A hand coffee mill has a domed cover over its beans. The front swings open; you design the fixed rear part, which also carries the crank spindle's upper bearing.

Datum: the top plate's upper face, on the spindle's axis; the mill's front is towards -y.

- Top plate: 65 mm mouth; 2 mm rivets on radius 38.3 at 0°, 60°, 120° and 180°.
- Bearing collar: seats at 22.3 mm height, rim 17.6 mm, with a 10.4 mm spigot to be swaged under the sheet.
- Swinging cover: 67.6 mm across its arch, flange 83 mm, straight edge at y = -9.8. It pivots at (36.0, -13.0) on an eye of 3.2 mm radius, whose slanting edge reaches 0.3 mm further, and must swing out by 135°, then stop against your part.

A jammed crank pushes the collar sideways with 70 N, from any direction. Kitchen use, contact with beans. We build 50,000 a year.

The load sets the thickness. 70 N at about 22.6 mm height is 1.6 N m of tipping on a shell whose front is open, so I use 1.2 mm DC01. Bare, it would rust in a kitchen, so the trimmed part gets a food-safe stoving paint all over. The rivets see little: tipped forward, the two rear ones share 1.6/0.043 = 37 N.

The shape is drawn whole, with a flange all round for the tool to hold, and then trimmed. It is 67.6 mm across with a 34 mm arc, matching the cover.

I trim the front edge at y = -9.5. That leaves 0.3 mm to the cover and keeps 0.7 mm of sheet in front of the collar's rim, so the bearing is held all round.

Near the pivot the flange is cut back on a 4 mm radius, which leaves 0.5 mm to the slanting edge of the cover's eye. A further curved cut in the flange forms the corner where the open cover stops. The crown has a 10.5 mm hole for the spigot, and the flange four 2.1 mm rivet holes.

CAD program (CadQuery, mm):

```python
"""Dome."""

from math import cos, hypot, radians, sin, sqrt
import cadquery as cq


def polar(radius, angle):
    return radius * cos(radians(angle)), radius * sin(radians(angle))


DOME_D, DOME_H, DOME_ARC, DOME_FLAT_D, FLANGE_D, DOME_FOOT_R, CROWN_R = 67.6, 22.3, 34, 18, 83, 1.6, 6.4
DOME_T = 1.2
SPLIT_Y = -9.5
SPLIT_GAP = 0.3
COVER_SWING = 135
RIVET_HOLE = 2.1
RIVET_R = 38.3
RIVET_AT = [polar(RIVET_R, a) for a in range(0, 181, 60)]
PIVOT_EYE = FLANGE_D / 2 - RIVET_R
PIVOT_Y = SPLIT_Y - SPLIT_GAP - PIVOT_EYE
PIVOT_AT = (sqrt(RIVET_R**2 - PIVOT_Y**2), PIVOT_Y)
PIVOT_RELIEF_R = 4  # in the dome's flange: the slanting edge of the cover's eye swings clear of it
SPIGOT_HOLE = 10.5


def dome_pressing(trim=0):
    """The whole dome, of which the fixed part and the cover each take a share."""
    rim, foot, crown = FLANGE_D / 2 + trim + DOME_T, (DOME_D / 2, DOME_T), (DOME_FLAT_D / 2, DOME_H)

    # centre of the dome's arc
    dx, dz = foot[0] - crown[0], foot[1] - crown[1]
    chord = hypot(dx, dz)
    depth = sqrt(DOME_ARC**2 - (chord / 2) ** 2)
    arc_x = (crown[0] + foot[0]) / 2 + depth * dz / chord
    arc_z = (crown[1] + foot[1]) / 2 - depth * dx / chord

    def rounding(z, reach):
        """Centre radius of a rounding at height z, and where it meets the dome's arc."""
        x = arc_x + sqrt(reach**2 - (z - arc_z) ** 2)
        scale = DOME_ARC / reach
        return x, (arc_x + (x - arc_x) * scale, arc_z + (z - arc_z) * scale)

    crown_x, crown_end = rounding(DOME_H - CROWN_R, DOME_ARC - CROWN_R)
    foot_x, foot_start = rounding(DOME_T + DOME_FOOT_R, DOME_ARC + DOME_FOOT_R)

    return (
        cq.Workplane("XZ")
        .moveTo(0, -DOME_H)
        .lineTo(0, DOME_H)
        .lineTo(crown_x, DOME_H)
        .tangentArcPoint(crown_end, relative=False)
        .tangentArcPoint(foot_start, relative=False)
        .tangentArcPoint((foot_x, DOME_T), relative=False)
        .lineTo(rim, DOME_T)
        .lineTo(rim, -DOME_H)
        .close()
        .revolve(360, (0, 0, 0), (0, 1, 0))
        .faces("<Z")
        .shell(-DOME_T)
    )


def swung(angle):
    """The cover's place, turned about its pivot."""
    pivot = cq.Location((*PIVOT_AT, 0))
    return pivot * cq.Location((0, 0, 0), (0, 0, 1), angle) * pivot.inverse


split_x = sqrt((FLANGE_D / 2) ** 2 - SPLIT_Y**2)
outline = (
    cq.Workplane("XY")
    .moveTo(split_x, SPLIT_Y)
    .threePointArc((0, FLANGE_D / 2), (-split_x, SPLIT_Y))
    .close()
    .extrude(DOME_H + 1)
)

cover_x, cover_y, _ = swung(COVER_SWING).toTuple()[0]
openings = (
    cq.Workplane("XY")
    .moveTo(cover_x, cover_y)  # the open cover stops at this corner
    .circle((FLANGE_D + SPLIT_GAP) / 2)
    .extrude(DOME_H + 1, both=True)
    .moveTo(*PIVOT_AT)
    .circle(PIVOT_RELIEF_R)
    .extrude(DOME_H + 1, both=True)
    .moveTo(0, 0)
    .circle(SPIGOT_HOLE / 2)
    .extrude(DOME_H + 1, both=True)
    .pushPoints(RIVET_AT)
    .circle(RIVET_HOLE / 2)
    .extrude(DOME_H + 1, both=True)
)

result = dome_pressing(trim=1).intersect(outline).cut(openings)
```
